Design the fixed axle for the return pulley of a small toothed-belt drive.

- Datum: the inner face of an aluminium side plate, 4 mm thick. The axle stands square to it.
- The pulley is bought: ball bearings inside, bore 5 mm, 9 mm wide over its flanges. The belt's middle must run 15.5 mm from the datum.
- Load: up to 80 N in each run of the belt, both pulling the same way, so 160 N on the pulley.
- A carriage passes 8.7 mm above the axle's centre.
- Outside the side plate only 1 mm is free.
- The pulley must come off for a belt change.
- Indoor laboratory air, some ethanol vapour.
- 80 a year.

The pulley hangs 15.5 mm off a thin plate, so the stud should be thick up to the pulley and thin only inside it. I turn it from 303 stainless. A 10 mm body, 10.4 mm long, ends in a 6 mm step of 0.5 mm, whose shoulder, 10.9 mm from the datum, sets the belt's line. Then come a 4.97 mm journal of 9.7 mm for the 9 mm pulley and a 0.5 mm ring, a groove for a 0.7 mm clip, and a 1.5 mm end.

The step and the ring keep the turning part of the pulley free. Only the inner ring of the bearing stands still, about 6 mm across on a 5 mm bore, but the body is 10 mm across and the clip 9 mm, so both would rub on the pulley. The step holds the body 0.5 mm off. On the other side a loose ring of 5 x 6 x 0.5 mm, turned from the same bar, goes between pulley and clip.

In the stud itself the journal is the weak section. Its lever is 15.5 - 10.9 = 4.6 mm, so 160 N gives 736 N mm and 61 MPa. The 6 mm step has a lever of 5.1 mm, which gives 816 N mm and 38 MPa.

Outside there is no room for a nut. The stud's base has an M4 thread, 7.2 mm deep, for a countersunk screw that lies flush in the plate. This joint has less in hand than the journal. At the plate the lever is 15.5 mm, so 160 N gives 2480 N mm, and the stud tips over its rim, 4.6 mm from the centre, unless the screw clamps with more than 540 N. An A2-70 screw tightened to 2 N m gives some 1.4 kN, and thread lock keeps it tight. The drill's full diameter ends 1.1 mm short of the step and its point 0.1 mm. Even with the 3.3 mm hole right through it the step would see only 42 MPa, so the journal stays the weak section.

The model, in build123d:

```python
"""Idler stud."""

from build123d import *

UP = (0, 0, 1)
DOWN = (0, 0, -1)
FRONT = (0, 1, 0)
RIGHT = (1, 0, 0)
LEFT = (-1, 0, 0)
ABOVE, BELOW, CUT = (Align.CENTER, Align.CENTER, Align.MIN), (Align.CENTER, Align.CENTER, Align.MAX), Mode.SUBTRACT
PITCH = {2.5: 0.45, 3: 0.5, 3.5: 0.6, 4: 0.7, 5: 0.8, 6: 1, 8: 1.25, 10: 1.5, 16: 1.5, 20: 1.5}
CHEEK_Y = 42
BELT_Y = -26.5


def at(point, way=UP, x=None):
    """A place whose z points along way."""
    return Plane(point, x_dir=x or (FRONT if way in (LEFT, RIGHT) else RIGHT), z_dir=way).location


def drill(points, way, d, depth, sink=0):
    """Holes into a face that looks along way."""
    with Locations(*[at(p, way) for p in points]):
        Cylinder(d / 2, depth, align=BELOW, mode=CUT)
        if sink:
            Cone(d / 2, sink / 2, (sink - d) / 2, align=BELOW, mode=CUT)


def tap(points, way, m, depth):
    """Blind threads, drilled three pitches deeper."""
    drill(points, way, m, depth)
    drill(points, way, m - PITCH[m], depth + 3 * PITCH[m])


def turned(*steps, start=0, edge=0.4):
    """A round piece along z from its steps (diameter, length), both ends chamfered."""
    with BuildPart() as piece:
        for d, length in steps:
            with Locations((0, 0, start)):
                Cylinder(d / 2, length, align=ABOVE)
            start += length
        if edge:
            ends = piece.edges().filter_by(GeomType.CIRCLE).group_by(Axis.Z)
            chamfer(ends[0] + ends[-1], edge)
    return piece.part


with BuildPart() as stud:
    # the 6 mm step meets only the bearing's inner ring; the journal also takes a 0.5 mm ring under the clip
    add(turned((10, CHEEK_Y + BELT_Y - 5.1), (6, 0.5), (4.97, 9.7), (4, 0.75), (4.97, 1.5)))
    tap([(0, 0, 0)], DOWN, 4, 7.2)

result = stud.part
```
